- Needed: 160 a year, four in each pallet changer.
- Job: a firm threaded anchorage in a hollow floor beam, for the screws that hold a separate track frame against its rear face.
- The beam is 80 mm from front to rear, with 3 mm walls. Two anchorages sit one above the other, 36 between centres, so each has room for 30 mm of diameter.
- Datum: the beam's rear face. An M12 screw, 35 long, enters square to it through a 10 mm plate.
- Tightening pulls each screw with about 35 kN. The thin walls must not be drawn in.
- The finished frame is painted and stands in a dry hall.

A nut inside the closed beam could not be reached, and a screw right through to a nut in front would draw both 3 mm walls in, so the anchorage spans the whole beam. It is a piece of 20 mm round bar, sawn 80 long to end flush with both faces, and welded into both walls. In the rear face the edge of the beam's hole is first bevelled, 2 mm deep, so that the weld fills the bevel and still holds once it is ground flush. The 10 mm plate then lies flat on that face.

The screw reaches 35 - 10 = 25 mm into it, about twice its diameter. The M12 thread is 30 deep, with 3.5 more of drilled depth for the tap, and the rest stays solid. Around the thread, π/4 x (20² - 12²) = 201 mm² of steel remains. At 35 kN that is 174 MPa, about half the yield of S355, which also welds readily to the beam.

A diameter of 20 leaves 16 mm of beam wall between two neighbouring bushes for their welds. Sawing and tapping are all it needs; no outside diameter has to be turned.

CAD program (OpenSCAD, mm):

```openscad
// Track bush. Welded through both walls of the floor beam.
//
// It stands on its front end, at z = 0; the tapped end, on top, lies in the beam's rear face.

$fn = 96;

PITCH = 1.75;  // M12
BASE = 80;
TRACK_BUSH_D = 20;
TRACK_BUSH_TAP = 30;
eps = 0.01;

// Hole from the face at height top.
module hole(d, top, depth) {
    translate([0, 0, top - depth])
        cylinder(d = d, h = depth + eps);
}

difference() {
    cylinder(d = TRACK_BUSH_D, h = BASE);
    hole(12, BASE, TRACK_BUSH_TAP + 2 * PITCH);
}
```
